- Job: tie the back of an upright sheet tower to the top of the cabinet shoulder behind it.
- Datum: the tower's centre line, where its rear face crosses the shoulder's flat top.
- The tower is 118 mm wide, 2.5 mm aluminium, and rises 278 mm above datum. Two screws also hold it to the shoulder's front wall, 40 mm below datum.
- The shoulder runs 42 mm back. It has an M4 thread 14 mm to the right of datum and 17 mm behind it.
- Hose grommets, 15 mm across, sit 20 mm left and 12 mm behind, and 56 mm right and 27 mm behind.
- Worst load: a 30 N forward pull by hand at the tower's top.
- Indoors, splashes. 600 a year.

Taking moments about the two lower screws, the pull puts 30 x 318 / 40, about 240 N, on this tie.

A single-bend angle in 2.5 mm 5052 does the job. It is the tower's own alloy and thickness, so the two spot weld together and are coated as one.

The upright leg is 24 mm high. If the welds act about 12 mm up, the bend sees 2.9 N m. Across a 40 mm width the section modulus is 40 x 2.5² / 6 = 42 mm³, so the stress is about 70 MPa, well inside the alloy's strength.

The foot runs 26 mm back, with one 5.5 mm hole at 17 mm. The clearance round the M4 screw takes up the tower's position. Centred on that screw, the 40 mm width keeps 6.5 mm from the nearer grommet and leaves the hoses free.

CAD program (CadQuery, mm):

```python
"""Tower angle. The origin lies 14 mm to the right of the datum, in line with the screw."""

import cadquery as cq

M5_FREE = 5.5
TOWER_T = 2.5
ANGLE_W = 40
ANGLE_UP = 24
ANGLE_AFT = 26
ANGLE_SCREW = 17

# It ties the tower to the top of the shoulder
angle = (
    cq.Workplane("YZ", origin=(-ANGLE_W / 2, 0, 0))
    .polyline([
        (ANGLE_AFT, 0),
        (0, 0),
        (0, ANGLE_UP),
        (TOWER_T, ANGLE_UP),
        (TOWER_T, TOWER_T),
        (ANGLE_AFT, TOWER_T),
    ])
    .close()
    .extrude(ANGLE_W)
    .edges(cq.selectors.NearestToPointSelector((0, 0, 0)))
    .fillet(2 * TOWER_T)
    .edges(cq.selectors.NearestToPointSelector((0, TOWER_T, TOWER_T)))
    .fillet(TOWER_T)
)
angle = angle.cut(
    cq.Workplane("XY")
    .center(0, ANGLE_SCREW)
    .circle(M5_FREE / 2)
    .extrude(3.1, both=True)
)

result = angle
```
